On a water monitor, the nozzle screws onto a barrel and is then backed off until the camera under it hangs plumb. Something has to hold it at that angle, wherever in the turn it falls. That is this part: one per monitor, 120 a year.

The barrel has an M80 x 2 outside thread. Counting back from the nozzle's rear face, the thread runs for 13, then comes a relief, and at 17 a shoulder 84 across. The nozzle's rear face is flat from about 82 to 100 across.

Water at 12 bar pulls the nozzle forward with at most about 5.4 kN, and the thread between nozzle and barrel carries that. Your part must keep this thread tight under vibration. Crews carry a pin spanner with a 6 mm pin, and work in wet gloves. Nothing may stand out beyond the nozzle's rear face.

The angle is free, so a fixed shoulder cannot hold it. A ring on the barrel's own thread can, jammed against the nozzle's rear face like a lock nut.

It is turned from 6061-T6, tapped M80 x 2 and hard anodised, since it sits wet and is undone again.

At 10 mm long it has five turns of thread and leaves 7 mm to the shoulder, room to back it off while the nozzle is set. The outside is 100 mm, flush with the nozzle's rear face, and gives a contact face 8 mm wide.

Four radial holes, 6.5 mm across and 5 mm deep, take the pin spanner. Holes of 6 mm would not: a 6 mm pin has no play in them, and hard anodising closes them by about 0.05 mm more. With one every quarter turn, a hole is always within reach. Half of the ring's 10 mm wall remains under each. Chamfers of 1 mm spare gloves and start the thread.

CAD program (CadQuery, mm):

```python
"""Lock ring. Its face at z = 10 bears on the nozzle's rear face; z = 0, where the thread starts, looks back to the barrel's shoulder."""

import cadquery as cq

BARREL_THREAD = (80, 2)
SPANNER_HOLE = (6.5, 5)  # diameter and depth: a 6 mm pin keeps 0.45 of play after hard anodising
LOCK_RING = (100, 10)

piece = (
    cq.Workplane("XY")
    .circle(LOCK_RING[0] / 2)
    .circle(BARREL_THREAD[0] / 2)
    .extrude(LOCK_RING[1])
    .faces("<Z")
    .edges()
    .chamfer(1)
    .faces(">Z")
    .edges(cq.selectors.RadiusNthSelector(-1))
    .chamfer(1)
)

# Drilled from the rim towards the axis; the tool runs out past the rim
spanner_hole = (
    cq.Workplane("YZ", origin=(LOCK_RING[0] / 2 - SPANNER_HOLE[1], 0, LOCK_RING[1] / 2))
    .circle(SPANNER_HOLE[0] / 2)
    .extrude(2 * SPANNER_HOLE[1])
)
for k in range(4):
    piece = piece.cut(spanner_hole.rotate((0, 0, 0), (0, 0, 1), 90 * k))

result = piece
```
